On the operator's side of a rotary table, the worm's bearing cap and its adjusting shim stand out from the housing. They need a cover that comes off from that side whenever the play is reset. Measure from the worm's axis and the housing's flat side face.

- **To enclose:** a round cap 86 mm across, reaching 22.8 mm out. Four screw heads on it, 10 mm across on a 73 mm circle, reach 28.8 mm.
- **Room:** 53 mm outwards, or the machine's door won't shut. Along the face, 80 mm to the front edge, 65 mm up to the home sensor's flange and 72 mm down to the machine table.
- **Surroundings:** flood coolant and chips outside. The oil is already sealed behind the cap.
- **Load:** none but knocks from handling.
- **Supply:** 300 a year.

The cover only keeps coolant and chips off the cap and shim, so it is a plain block with one pocket, milled from cast iron and painted.

Each time the cover goes on, it is bedded on an unbroken bead of non-hardening sealant round the pocket, inside the four screws. Through a joint of bare metal, flood coolant would creep in there and past the screws, and with no drain it would stay on the shim. The old sealant is wiped off both faces as soon as the cover is off, before the shim is moved, so that none gets under the shim and upsets the play. The joint face is 5 mm wide at its narrowest, below the pocket, which is enough for the bead.

The pocket is round, 90 mm across, which leaves 2 mm around the cap and no inside corners for the cutter to clear. It is 30 mm deep, 1.2 mm more than the screw heads need. Grinding the shim moves the cap inwards, so this gap only grows.

With a 5 mm floor the cover stands 35 mm out, against the 53 mm allowed. It measures 122 x 105 mm, and its top edge stays 10 mm below the sensor's flange.

Four M8 screws pass through the corners, where the block is solid for its full depth. At least 9 mm of iron remains between their recesses and the pocket. They are undone from the operator's side, and their heads lie 2 mm below the face, where chips and sleeves can't catch on them. The outer edges have 1 mm chamfers.

CAD program (FreeCAD, mm):

```python
"""Side cover."""

import FreeCAD as App
import Part
from FreeCAD import Vector

CLEAR = {4: 4.5, 5: 5.5, 6: 6.6, 8: 9, 12: 13.5}
SINK = {4: (8, 4.5), 5: (10, 5.5), 6: (11, 6.5), 8: (14, 10), 12: (20, 13)}  # counterbores: diameter, depth
COVER_W, COVER_V, COVER_T, COVER_R, COVER_DEEP = 122, (-50, 55), 35, 45, 30
COVER_BOLTS = [(u, v) for u in (-47, 47) for v in (-39, 43)]
DOWN = Vector(0, 0, -1)


def sunk(shape, d, places):
    cutters = []
    for p in places:
        cutters.append(Part.makeCylinder(CLEAR[d] / 2, COVER_T + 1, p, DOWN))
        cutters.append(Part.makeCylinder(SINK[d][0] / 2, SINK[d][1], p, DOWN))
    return shape.cut(cutters)


cover = Part.makeBox(COVER_W, COVER_V[1] - COVER_V[0], COVER_T, Vector(-COVER_W / 2, COVER_V[0], 0))
top_edges = [e for e in cover.Edges if e.CenterOfMass.z > COVER_T - 0.01]
cover = cover.makeChamfer(1, top_edges)
cover = cover.cut(Part.makeCylinder(COVER_R, COVER_DEEP))  # the joint face round it takes a bead of sealant
cover = sunk(cover, 8, [Vector(u, v, COVER_T) for u, v in COVER_BOLTS])

result = cover.removeSplitter()
Part.show(result)
```
